First reduction from the minute hand to the hour hand of a watch. Depths are from the plate's recessed floor, toward the dial.

- Driver: a steel pinion with 7 involute leaves, module 0.3, 20 degrees, profile shift +0.5; tip radius 1.44 mm, root 0.825; standing from 0.1 to 0.6 mm. Its axis is 4.5 mm away, fixed by the other gear pair.
- Ratio: 3 to 1.
- Own arbor: a steel pinion with a seat of 1.215 mm in diameter, from 0.04 to 0.45 mm, ending at a shoulder 2.58 mm across.
- The hour wheel turns beyond it, starting at 0.62 mm. The recess has a 4 mm radius.
- Tooth load: about 0.75 N at most while the watch runs. One turn takes three hours.
- The finest hob available is module 0.3.
- 300 a year.

Three to one on seven leaves gives 21 teeth, and module 0.3 can be hobbed. The trouble is the distance: 7 and 21 teeth at that module would normally stand 4.2 mm apart, not 4.5. I shift the wheel's teeth outward by 0.7 of a module, which with the driver's own shift makes the pair mesh at 4.5. The tips come to a radius of 3.63 mm, clear of the driver's roots by 0.05 and of the recess by 0.37.

The wheel is a plain disc of free-cutting brass, turned, reamed and hobbed. It moves so slowly that spokes would save nothing useful.

It is 0.3 mm thick and sits against the shoulder, which leaves 0.15 mm to the plate and 0.17 to the hour wheel. The 1.2 mm bore is pressed on 0.015 tight.

The part in CadQuery (millimetres):

```python
"""Minute wheel, centred on its own axis. z = 0 is the plate's other face, so the recessed floor is at z = -1.9, and the dial lies toward -z."""

from math import acos, cos, degrees, pi, radians, sin, tan
import cadquery as cq


def polar(r, angle, start=(0, 0)):
    return start[0] + r * cos(radians(angle)), start[1] + r * sin(radians(angle))


PRESSURE = 20
BACKLASH = 0.03
MINUTE_GEAR = (0.3, 21, 0.7, 1.6)
WHEEL_T = 0.3
MINUTE_Z = -2.35
MINUTE_SEAT = 1.2


def teeth(plane, module, count, shift, tip):
    """The outline of an involute gear with a tooth on +x; tip is in modules from the pitch circle."""
    pitch, alpha = module * count / 2, radians(PRESSURE)
    base, outer, inner = pitch * cos(alpha), pitch + tip * module, pitch - (1.25 - shift) * module

    def half(r):
        roll = acos(min(1, base / r))
        return degrees((module * (pi / 2 + 2 * shift * tan(alpha)) - BACKLASH / 2) / (2 * pitch) + tan(alpha) - alpha - tan(roll) + roll)

    low = max(base, inner + 0.02)
    middle = (low + outer) / 2
    foot = half(low)
    for k in range(count):
        way = 360 * k / count
        root = polar(inner, way - foot)
        plane = plane.lineTo(*root) if k else plane.moveTo(*root)
        plane = (
            plane.lineTo(*polar(low, way - foot))
            .threePointArc(polar(middle, way - half(middle)), polar(outer, way - half(outer)))
            .lineTo(*polar(outer, way + half(outer)))
            .threePointArc(polar(middle, way + half(middle)), polar(low, way + foot))
            .lineTo(*polar(inner, way + foot))
        )
    return plane.close()


module, count, shift, tip = MINUTE_GEAR

result = (
    teeth(cq.Workplane("XY", origin=(0, 0, MINUTE_Z)), module, count, shift, tip - 0.01)
    .extrude(WHEEL_T)
    .faces(">Z")
    .workplane(origin=(0, 0, 0))
    .hole(MINUTE_SEAT)
)
```
